- Stub axle of a sewer crawler: carries one wheel and takes its drive through the hull wall.
- All positions run outward from the crawler's mid-plane.
- Inner bearing 12 × 24 × 6 mm at 2 to 8; it may slide on the axle.
- Gear or sprocket hub, bore 15, from 24 to 43, with a 5 × 5 × 18 mm key centred at 33.5. It goes on from the inner end.
- Outer bearing 15 × 28 × 7 at 47 to 54, pressed on from outside.
- Two rubber lip seals for a 15 mm shaft, from 55 to 65.
- Wheel hub, bore 14, from 67 to 100, same key centred at 77, pulled on by an M8 bolt.
- Load: 500 N across the axle at 125; torque up to 15 N m.
- Sewage and grit outside. 400 a year.

Grit under a seal lip wears a groove into soft steel, and sewage rusts plain hardened steel. 420 stainless answers both: it is turned, hardened at the seals' track and ground.

The outer bearing sees 500 N × 74.5 mm = 37 N m, or 112 MPa in 15 mm. Farther out the axle is 14 mm and keyed. At the keyway's start 28.5 N m gives about 139 MPa, with the keyway taken off.

The diameters step down outward from an 18 mm collar. The bearing passes over the seals' track, which is 14.97 mm, before it grips its own seat of 15.006. A 2 mm cone then lets the seal lips climb from 14 mm without being cut.

The collar is the stop for the outer bearing on one side and for the gear hub on the other. A clip in a groove 1.35 mm wide holds the hub with 0.1 to 0.15 mm of play.

The part in OpenSCAD (millimetres):

```openscad
// Axle.

$fn = 96;
eps = 0.01;

PITCH = 1.25;  // of an M8 thread
K5 = 0.006;  // a shaft's oversize under a pressed inner ring
G6 = 0.01;   // and its undersize under a sliding one
FLOAT = 0.1;  // end play that takes up the tolerances between two bearings
EXTENSION_X = 64;
HALF = 56;
RIB_HALF = 8;
AXLE_D = 15;
JOURNAL_D = 12;
COLLAR_D = 18;
AXLE_FROM = 2;
AXLE_TO = 100;
// a bearing passes over the seals' track; their lips clear a shaft's end and climb a cone
TRACK_D = 14.97;
END_D = 14;
LEAD_IN = 2;
HUB_X = 24;
COLLAR_X = 43;
CLIP_GROOVE = 1.35;  // for an E-clip DIN 6799 12
CLIP_X = HUB_X - FLOAT - CLIP_GROOVE;
KEY_W = 5;
KEY_DEEP = 3;
KEY_L = 18;
AXLE_KEYS = [[HUB_X + 9.5, AXLE_D], [EXTENSION_X + 13, END_D]];
PORT_DEEP = 9;
NECK_T = 5;
SNOUT_L = 5;
BEARING_X = HALF - PORT_DEEP;
TRACK_TO = NECK_T + SNOUT_L - 1;  // the seals end so far outside the wall

// How deep the tap drill goes under a blind thread.
function drill_depth(depth, pitch) = round(10 * (depth + 1.5 * pitch + 0.1)) / 10;

// A blind tapped hole, down from the origin.
module tapped(d, depth, pitch) {
    drill_d = round(10 * (d - pitch)) / 10;
    drill = drill_depth(depth, pitch);
    translate([0, 0, -depth]) cylinder(d = d, h = depth + eps);
    translate([0, 0, -drill]) cylinder(d = drill_d, h = drill + eps);
}

// A key's seat in a shaft, from its floor outwards.
module key_seat(z, length, floor_x, width = KEY_W) {
    translate([floor_x, 0, z])
        rotate([0, 90, 0])
            linear_extrude(KEY_W)
                hull()
                    for (side = [-1, 1])
                        translate([side * (length - width) / 2, 0])
                            circle(d = width);
}

// Corners of a shaft that leaves by a seal carrier: bearing seat, seals' track and lead-in.
function shaft_end(wall) =
    let (seat = (AXLE_D + K5) / 2, track = TRACK_D / 2, start = wall - PORT_DEEP)
    [
        [seat, start],
        [seat, start + 7],
        [track, start + 7],
        [track, wall + TRACK_TO],
        [END_D / 2, wall + TRACK_TO + LEAD_IN]
    ];

AXLE_THREAD = 11.5;

r = AXLE_D / 2;
journal = (JOURNAL_D - G6) / 2;
collar = COLLAR_D / 2;
journal_chamfer = 0.5;
shoulder_chamfer = 0.4;
end_chamfer = 1;

difference() {
    rotate_extrude()
        polygon(concat(
            [
                [0, AXLE_FROM],
                [journal - journal_chamfer, AXLE_FROM],
                [journal, AXLE_FROM + journal_chamfer],
                [journal, RIB_HALF + FLOAT],
                [r - shoulder_chamfer, RIB_HALF + FLOAT],
                [r, RIB_HALF + FLOAT + shoulder_chamfer],
                [r, CLIP_X],
                [6, CLIP_X],
                [6, CLIP_X + CLIP_GROOVE],
                [r, CLIP_X + CLIP_GROOVE],
                [r, COLLAR_X],
                [collar, COLLAR_X],
                [collar, BEARING_X]
            ],
            shaft_end(HALF),
            [
                [END_D / 2, AXLE_TO - end_chamfer],
                [END_D / 2 - end_chamfer, AXLE_TO],
                [0, AXLE_TO]
            ]
        ));

    for (key = AXLE_KEYS)
        key_seat(key[0], KEY_L, key[1] / 2 - KEY_DEEP);

    translate([0, 0, AXLE_TO])
        tapped(8, AXLE_THREAD, PITCH);
}
```
